- Job: roof over the raised end of a robot's beam, where the battery lies. It must shed rain and join the low deck to a taller hoop at the end.
- Datum: end edge of the deck, at its top surface; y runs toward the hoop.
- The deck is 1.2 mm aluminium sheet and ends at y = 0. Its top is flat over the middle 304 mm; on both sides a bevel falls 12 mm from there to the side wall.
- The hoop starts at y = 297, with its top at z = 57; it is 1.5 mm aluminium. Its upper corners are rounded to 15 mm outside.
- Side walls stand 345 mm apart inside. They will be cut to follow your profile.
- Battery with strap: y = 104 to 270, top at z = 11.5.
- All joints are welded, dressed and painted.
- Yearly need: 300.

Everything round this roof is welded aluminium sheet, so it is too: 1.2 mm 5052, laser-cut and folded, 345 mm wide to fit between the walls.

From the deck it climbs 61 mm over the first 85 mm, then runs level to the hoop. Full height is reached before the battery begins, which leaves about 48 mm of air over the strap. The level part stands 4 mm above the hoop, so water runs down on to the hoop and not against an upright edge.

Both ends turn down, by 16 mm at the deck and 20 mm at the hoop. These lips stiffen the thin edges and give each weld a square corner or a face to land on, where two bare edges would have to meet exactly. They also close the openings above the deck's bevels and the hoop's round corners, where rain would get in; that sets their depth. The crest has a 40 mm inside radius; the other bends have 2 mm.

The model, in build123d:

```python
"""Far ramp."""

import math
from build123d import *

BODY_X, SKIN_T = 172.5, 1.2  # BODY_X: from the middle to the inside of a side wall
DECK_Z = 311
RISER_Z = 372
FAR_RAMP = (775, 860, 1072, 40)
RAMP_FOOT_Z = 295
ADD = Mode.ADD


def corner(before, at, after, radius):
    """Start, middle and end of the arc that rounds a corner."""
    back, ahead = (before - at).normalized(), (after - at).normalized()
    half = math.radians(back.get_angle(ahead)) / 2
    reach = radius / math.tan(half)
    return at + back * reach, at + (back + ahead).normalized() * (radius / math.sin(half) - radius), at + ahead * reach


def outline(corners):
    """A closed sketch through corners (a, b), or (a, b, radius) where they are rounded."""
    if sum(p[0] * q[1] - q[0] * p[1] for p, q in zip(corners, [*corners[1:], corners[0]])) < 0:
        corners = corners[::-1]
    points = [Vector(*p[:2]) for p in corners]
    turns = [corner(points[k - 1], p, points[(k + 1) % len(points)], c[2]) if len(c) > 2 else (p,) for k, (p, c) in enumerate(zip(points, corners))]
    with BuildSketch() as sketch:
        with BuildLine():
            for turn, following in zip(turns, [*turns[1:], turns[0]]):
                if len(turn) == 3:
                    ThreePointArc(*turn)
                if (following[0] - turn[-1]).length > 1e-6:
                    Line(turn[-1], following[0])
        make_face()
    return sketch.sketch


def bent(path, t, radius):
    """The section of a bent sheet: one face runs along path, the metal lies to its left. A third number is that bend's own inside radius."""
    points = [Vector(*p[:2]) for p in path]
    ways = [(b - a).normalized() for a, b in zip(points, points[1:])]
    face, back = [], []
    for k, p in enumerate(points):
        into, out = ways[max(k - 1, 0)], ways[min(k, len(ways) - 1)]
        q = p + Vector(-into.Y - out.Y, into.X + out.X) * (t / (1 + into.dot(out)))
        inside = path[k][2] if len(path[k]) > 2 else radius
        radii = ((), ()) if k in (0, len(ways)) else ((inside + t,), (inside,)) if into.cross(out).Z > 0 else ((inside,), (inside + t,))
        face.append((p.X, p.Y, *radii[0]))
        back.append((q.X, q.Y, *radii[1]))
    return outline(face + back[::-1])


def along_x(sketch, x0, x1, mode=ADD):
    """Extrudes a sketch in (y, z)."""
    extrude(Plane.YZ.offset(x0) * sketch, x1 - x0, dir=(1, 0, 0), mode=mode)


def ramp(foot, crest, end, radius):
    """The roof, between the side walls. Its foot is at y = 0; z is 311 more than in the brief, so the deck's top lies at DECK_Z."""
    run, length = abs(crest - foot), abs(end - foot)
    with BuildPart() as sheet:
        along_x(bent([(length, RISER_Z - 20), (length, RISER_Z), (run, RISER_Z, radius), (0, DECK_Z), (0, RAMP_FOOT_Z)], SKIN_T, 2), -BODY_X, BODY_X)
    return sheet.part


result = ramp(*FAR_RAMP)
```
